- Holds the thin ball bearing on the far side of a robot's wrist in the fork's cheek. The reducer on the near side alone fixes the wrist sideways, so this bearing must not.
- Depths count from the cheek's outer face.
- Cheek: bore 58, 10 deep, with a recess 77 across and 4 deep at its mouth. Six M3 threads on a 67 circle.
- Bearing: 25 × 37 × 7, from depth 2 to 9, on a trunnion that turns with the wrist. A shim under the trunnion, chosen at assembly, moves the bearing up to 0.1 either way. Its inner ring is 28.8 across.
- A pulley turns 1 above the cheek, and its belt runs 1.5 above.
- Radial load up to 340 N: 15.2 N m over the 72 to the other support, plus 60 N of payload and 70 N from the belt.
- 200 a year.

The bearing needs a true seat but freedom along its axis. I turn the 37 mm seat and the 57.96 mm spigot in one chucking, so this support adds little more to the error of the fork's bores than two plays: the spigot's 0.04 mm, and the outer ring's in its seat, at most 0.025 + 0.011 = 0.036 mm. The seat is bored to 37 H7, in which the outer ring slides, and the lip stands 0.3 mm clear of it, or 0.2 mm with the thickest shim, so the ring can float; the lip's 34 mm bore also clears the inner ring.

The load is small. Over the seat, 340 N / (37 × 7 mm) is about 1.3 MPa, so 6061 aluminium serves.

The 76 mm rim is 4 mm thick and fills the recess's depth without touching its side, so only the spigot centres. Six countersunk M3 screws hold it. Raised heads would foul the belt, which passes 1.5 mm above.

CAD program (CadQuery, mm):

```python
"""Bearing cap. Z points out of the cheek and counts from the wrist's centre: the cheek's outer face is at z = 48, so a depth is 48 - z."""

import cadquery as cq

SLIP = 0.04
LEAD_IN = 0.3
SCREW = 3
CLEAR = 3.4
SUNK_HEAD = 2.24  # ISO 10642, in diameters
CHEEK_OUT = 48
CHEEK_HUB = 38
FAR_BORE = 58
CAP_D = 76
CAP_PCD = 67
RIM = 4
LARGE_BEARING = (25, 37, 7, 28.8)
LARGE_BEARING_Y = 39
LIP_D = 34

RIM_Z = CHEEK_OUT - RIM
BEARING_LIP = LARGE_BEARING_Y + LARGE_BEARING[2] + 0.3  # the outer ring floats: the reducer on the near side alone places the wrist

spigot_r = (FAR_BORE - SLIP) / 2
seat_r = LARGE_BEARING[1] / 2

# A profile (radius, z), revolved about Z
piece = (
    cq.Workplane("XZ")
    .polyline(
        [
            (spigot_r, CHEEK_HUB),
            (spigot_r, RIM_Z),
            (CAP_D / 2, RIM_Z),
            (CAP_D / 2, CHEEK_OUT),
            (LIP_D / 2, CHEEK_OUT),
            (LIP_D / 2, BEARING_LIP),
            (seat_r, BEARING_LIP),
            (seat_r, CHEEK_HUB),
        ]
    )
    .close()
    .revolve(360, (0, 0), (0, 1))
)

# Square outer corners get a lead-in: both edges of the hub end, the rim and the lip
piece = (
    piece.edges("%CIRCLE")
    .filter(
        lambda e: e.Center().z < CHEEK_HUB + 0.1
        or e.radius() > spigot_r + 0.1
        or e.radius() < seat_r - 0.1
    )
    .chamfer(LEAD_IN)
)

# Sunk screws through the rim
result = (
    piece.faces(">Z")
    .workplane(origin=(0, 0, CHEEK_OUT))
    .polarArray(CAP_PCD / 2, 30, 360, 6)
    .cskHole(CLEAR, SUNK_HEAD * SCREW, 90)
)
```
